A carriage rolls along an aluminium rail on four of these wheels, two to each side, in the rail's own slots. Needed: 800 a year.

Measured from the wheel's axis and middle plane:
- The rail's face is 10 mm from the axis. Its slot is 9.2 mm wide at the face, narrows at 90 degrees to 6.2 mm, and is 6.1 mm deep.
- The wheel is pressed 0.06 mm into the slot to remove play, and must centre itself there.
- It turns on two 625 bearings (5 x 16 x 5 mm) with a 1 mm shim between their inner rings. The clamped stack ends 5.5 mm to each side of the middle plane.
- Each wheel carries 12.5 N along its axis and turns at up to about 1100 rpm.

It runs dry, indoors, and should be quiet and not wear the rail. There is no budget for a mould.

Acetal slides and rolls dry on aluminium without scoring it. With no mould, the wheel is turned from rod, its flanks true to the bearing seats.

The tread is a 90 degree V, 23.9 mm across, that reaches 1.95 mm into the slot. Its flat land is 5.4 mm wide, less than the 6.2 mm throat, so only the flanks touch and they centre the wheel. The land's width already includes the 0.06 mm of preload.

Both seats are 15.92 mm, a 0.08 mm press on the bearings' 16 mm. A rib between them is 1 mm thick, the same as the shim, so inner and outer rings sit at the same spacing. Its 14 mm bore holds the outer rings only.

The wheel is 10.2 mm wide against 11 mm for the stack, so the bearings stand 0.4 mm proud on each side and the clamped pieces stay clear of the acetal. At the foot of the V the wall is 1.3 mm, after the seat's 0.3 mm lead-in.

The part in CadQuery (millimetres):

```python
"""V-wheel."""

import cadquery as cq

RAIL_WIDTH = 20
SLOT_MOUTH = 9.2
WHEEL_TRACK = 40
SHIM_T = 1
WHEEL_D, WHEEL_W = 23.9, 10.2
PRELOAD = 0.06  # each wheel is pressed so far into its slot
WHEEL_LAND = SLOT_MOUTH - WHEEL_D + WHEEL_TRACK - RAIL_WIDTH + 2 * PRELOAD  # the 90 degree flanks lie on the slot's
SEAT_D, RIB_D, LEAD_IN = 15.92, 14, 0.3  # the bearings are 0.08 tight and shut the rib in


def mirrored(half):
    """A profile from its half: the points, then the same with the second coordinate turned over."""
    return [*half, *[(u, -v) for u, v in reversed(half)]]


tread = [(WHEEL_D / 2, WHEEL_LAND / 2), (WHEEL_D / 2 - (WHEEL_W - WHEEL_LAND) / 2, WHEEL_W / 2)]

seats = [(SEAT_D / 2 + LEAD_IN, WHEEL_W / 2), (SEAT_D / 2, WHEEL_W / 2 - LEAD_IN), (SEAT_D / 2, SHIM_T / 2), (RIB_D / 2, SHIM_T / 2)]
wheel = cq.Workplane("XZ").polyline(mirrored(tread + seats)).close().revolve(360, (0, 0), (0, 1))

result = wheel
```
